- Rear wing of a 1:18 toy sports car, with clear air under its blade.
- Datum: x from the car's middle plane, y rearward from the rear axle, z up from the floor.
- It stands on the rear body, which is ABS. On the middle line the body's surface is at z = 46.5 at y = 22, and 42.5 at y = 37. Near x = ±35 it is at z = 48 at y = 6, and 45.5 at y = 22.
- The body offers three upright 2.1 mm holes through a 1.5 mm wall, at (±35.5, 17) and (0, 31).
- Room: below the roof line at z = 63, and ahead of y = 70.
- A child may pull at it with 50 N. Indoor use.
- 200,000 a year.

The wing has to look light and yet stay on when a child pulls it. I mould it in ABS, like the body, so that the two can be cemented together.

The blade is 71 mm across and about 1.6 mm thick. Its chord falls from 22 mm in the middle to 12 mm at the ends. Two end plates carry it, and a middle fin halves its free span.

Each upright has a 1.9 mm peg for one of the body's holes. If the pegs alone took the pull, they would see 50 / (3 x 2.84 mm²) = 5.9 MPa; the cemented feet help. The feet follow the body's surface with 0.06 mm left for cement.

The mould opens straight up and down. The uprights are therefore thickest at the blade, 2.4 mm, and thin out above and below it.

CAD program (CadQuery, mm):

```python
"""Wing."""

import math
import cadquery as cq

RIB_DRAFT = 0.7  # degrees
PEG_HOLE = 2.0
SILL_Z = 9.0
REAR_ROWS = [
    (50.5, -0.1, [(0, 39.5), (14, 39.5), (21, 40), (26.5, 40), (30, 36), (32, 24), (33, SILL_Z)]),
    (38, -0.04, [(0, 42.5), (15, 42.5), (24, 43), (31, 43), (35, 38.3), (37.3, 24.5), (38.2, SILL_Z)]),
    (22, 0, [(0, 46.5), (16, 46.3), (26, 46), (35, 45.5), (40, 40), (41.8, 26), (42.6, SILL_Z)]),
    (5, 0.02, [(0, 51), (17, 50.4), (27, 49.4), (36.3, 48), (42, 41.5), (43.7, 27), (44.3, SILL_Z)]),
    (-14, 0.1, [(0, 56), (18, 55), (27, 53), (36.7, 50), (42.2, 43), (43.6, 27), (44.2, SILL_Z)]),
    (-35, 0.31, [(0, 58), (18, 57), (28, 55), (36, 51.8), (42, 43.3), (43.2, 26), (43.9, SILL_Z)]),
    (-56, 0.6, [(0, 58), (18, 57), (28, 55), (34, 52.3), (42, 40), (42.9, 24), (43.6, SILL_Z)]),
]
WING_X = 35.5
WING_PEG = (35.5, 17.0)
FIN_PEG = (0, 31.0)
WING_PLATE = [(12.5, 45.5), (29, 55), (41, 53.8), (40, 46.5), (27, 45.6), (22, 42), (13, 42)]
WING_ROWS = [(0, 26, 48, 52.7), (11, 25.5, 45, 52.7), (20, 27, 41, 52), (WING_X, 27.5, 39.5, 51.6)]  # x, leading and trailing edge, z
WING_FIN = [(27.6, 42), (27.2, 52.6), (28.5, 54.6), (53, 55.6), (52, 53), (38, 47), (36, 40)]


def boss(u, v, d, tip, root):
    """A round boss of this size at its tip."""
    length = root - tip
    root_radius = d / 2 + length * math.tan(math.radians(RIB_DRAFT))
    return cq.Workplane(obj=cq.Solid.makeCone(d / 2, root_radius, length, cq.Vector(u, v, tip), cq.Vector(0, 0, 1)))


def creased(points, smooth=()):
    """A closed section with a crease at each point but those listed as smooth."""
    points = [cq.Vector(*p) for p in points]
    edges, run = [], [points[0]]
    for k, point in enumerate([*points[1:], points[0]], 1):
        run.append(point)
        if k not in smooth:
            edges.append(cq.Edge.makeSpline(run) if len(run) > 2 else cq.Edge.makeLine(*run))
            run = [point]
    return cq.Wire.assembleEdges(edges)


def rear_form():
    """The rear body as a solid."""
    def section(y, lean, half):
        ring = [(-x, z) for x, z in half[:0:-1]] + half
        return creased([(x, y + lean * (z - SILL_Z), z) for x, z in ring], (1, 4, 8, 11))
    return cq.Workplane(obj=cq.Solid.makeLoft([section(*row) for row in REAR_ROWS]))


def plate(outline, x, blade):
    """An upright plate, thickest where the blade meets it."""
    half = [(1, blade - 13), (1.18, blade), (1.1, blade + 5)]
    section = [(x + w, z) for w, z in half] + [(x - w, z) for w, z in reversed(half)]
    return (
        cq.Workplane("YZ", origin=(x - 2, 0, 0)).polyline(outline).close().extrude(4)
        .intersect(cq.Workplane("XZ").polyline(section).close().extrude(-60))
    )


def wing_section(x, y0, y1, z):
    middle = (y0 + y1) / 2
    return creased(
        [(x, y0, z - 1.1), (x, y0, z), (x, middle, z + 0.7), (x, y1, z + 1), (x, y1, z - 0.1), (x, middle, z - 0.9)],
        (2, 5),
    )


rows = [(-x, *rest) for x, *rest in WING_ROWS[:0:-1]] + WING_ROWS
side_plate = plate(WING_PLATE, WING_X, 51.55)
side_peg = boss(*WING_PEG, PEG_HOLE - 0.1, 43.5, 46.8)

wing = (
    cq.Workplane(obj=cq.Solid.makeLoft([wing_section(*row) for row in rows], True))
    .union(side_plate)
    .union(side_plate.mirror("YZ"))
    .union(plate(WING_FIN, 0, 52.65))
    .cut(rear_form().translate((0, 0, 0.06)))
    .union(side_peg)
    .union(side_peg.mirror("YZ"))
    .union(boss(*FIN_PEG, PEG_HOLE - 0.1, 41.5, 45))
)

result = wing
```
